Both wooden handles of a bench plane are pulled down by a nut sunk in their tops, two to a plane and 6,000 a year. Each sits on a wooden shoulder, the datum, in an 11.5 mm bore that is 15.2 mm deep in the front handle; a No. 12-24 steel rod comes up through a 6.5 mm hole and ends 7 mm above the shoulder. A hard push on the handle pulls the rod with 190 N. The nut is turned with a screwdriver, should also be able to drive the rod into its thread below, and stays in view under the user's palm in dry workshops.

A nut that drives its own rod needs a closed end for the rod to jam against, so the thread is blind: tapped 8.7 mm deep, which leaves 1.7 mm to draw the handle down further if the wood shrinks.

Brass C360 turns quickly from bar at this number and doesn't rust under a damp palm. The body is 11 mm across, for an easy fit in the bore, and 16 mm long, so that only its 0.8 mm dome stands out of the front handle. A sawn slot 1.2 mm wide and 1.5 mm deep takes the driver, with nearly 3 mm of brass left below it.

Its lower face bears on about 48 mm² of wood around the rod's hole, so 190 N presses with 4 MPa.

CAD program (FreeCAD, mm):

```python
"""Barrel nut."""

import math

import FreeCAD as App
import Part
from FreeCAD import Vector

IN = 25.4
NO_12 = (0.216 * IN, IN / 24)
NUT_D = 11
NUT_DOME = 0.8
NUT_L, ROD_IN_NUT = 16, 7
DRIVE_SLOT = (1.2, 1.5)


def tapped_hole(thread, tapped, drilled):
    """A blind tapped hole up from z = 0, with the drill's point."""
    core = tap_drill(thread) / 2
    profile = Part.makePolygon([
        Vector(0, 0, 0),
        Vector(0, 0, drilled + 0.6 * core),
        Vector(core, 0, drilled),
        Vector(core, 0, tapped),
        Vector(thread[0] / 2, 0, tapped),
        Vector(thread[0] / 2, 0, 0),
        Vector(0, 0, 0),
    ])
    return Part.Face(profile).revolve(Vector(0, 0, 0), Vector(0, 0, 1), 360)


def tap_drill(thread):
    return round(thread[0] - thread[1], 1)


def blind(thread, engaged):
    """Tapped and drilled depth for a screw that goes in so far."""
    return round(engaged + 1.6 * thread[1], 1), round(engaged + 3.2 * thread[1], 1)


dome_r = ((NUT_D / 2) ** 2 + NUT_DOME**2) / (2 * NUT_DOME)
half_angle = math.asin(NUT_D / 2 / dome_r) / 2
dome_mid = Vector(
    dome_r * math.sin(half_angle),
    0,
    NUT_L - dome_r * (1 - math.cos(half_angle)),
)
dome_edge = Vector(NUT_D / 2, 0, NUT_L - NUT_DOME)
dome_top = Vector(0, 0, NUT_L)

sides = Part.makePolygon([
    dome_top,
    Vector(0, 0, 0),
    Vector(NUT_D / 2 - 0.4, 0, 0),
    Vector(NUT_D / 2, 0, 0.4),
    dome_edge,
])
dome = Part.Arc(dome_edge, dome_mid, dome_top).toShape()
profile = Part.Face(Part.Wire(sides.Edges + [dome]))

nut = profile.revolve(Vector(0, 0, 0), Vector(0, 0, 1), 360)
nut = nut.cut(tapped_hole(NO_12, *blind(NO_12, ROD_IN_NUT)))
nut = nut.cut(
    Part.makeBox(
        2 * NUT_D,
        DRIVE_SLOT[0],
        2 * DRIVE_SLOT[1],
        Vector(-NUT_D, -DRIVE_SLOT[0] / 2, NUT_L - DRIVE_SLOT[1]),
    )
)

result = nut
Part.show(result)
```
